Two ball bearings carry the spindle of a pipe facer, and this sleeve keeps their inner rings apart while it turns with them at 18.7 rpm. It slips over an 80 mm journal between a rear ring of 85 mm bore and 99.4 mm outside and a front ring of 80 mm bore and 94.4 mm outside, while the outer rings sit against a housing shoulder 17 mm wide and 113 mm in bore. The front bearing is pressed home against it, up to 3 kN of pipe feed may pass along it, and 200 are needed a year.

What matters here is the length. It has to match the 17 mm housing shoulder: with a shorter sleeve, pressing the front bearing home would push its inner ring past its outer ring and load the balls sideways. So the sleeve is turned and parted from S235 tube, and then its end faces are ground to length.

The bore is 80.2 mm, which slides over the journal by hand. The outside is 93 mm, just inside the edge of the smaller ring at 94.4 mm, so the sleeve bears on inner rings only and stays 10 mm from the housing. On the rear ring, whose bore is larger, that leaves a band 4 mm wide, of which the ring's rounded corner can take 2 mm. The contact area is then at least 0.785 x (93² - 89²) = 571 mm², so 3 kN gives at most 5.25 MPa, and plain mild steel needs no hardening.

The model, in FreeCAD:

```python
"""Bearing sleeve."""

import FreeCAD as App
import Part
from FreeCAD import Vector

BEARING_BORES = (85, 80)
BEARING_W = 22
BEARING_ZS = (-21, 18)
BEARING_SLEEVE_D, RING_PLAY = 93, 0.2  # the sleeve slips over the journal
bore = BEARING_BORES[1] + RING_PLAY
outside = BEARING_SLEEVE_D
height = BEARING_ZS[1] - BEARING_ZS[0] - BEARING_W

body = Part.makeCylinder(outside / 2, height)
body = body.cut(Part.makeCylinder(bore / 2, height + 2, Vector(0, 0, -1)))

result = body
Part.show(result)
```
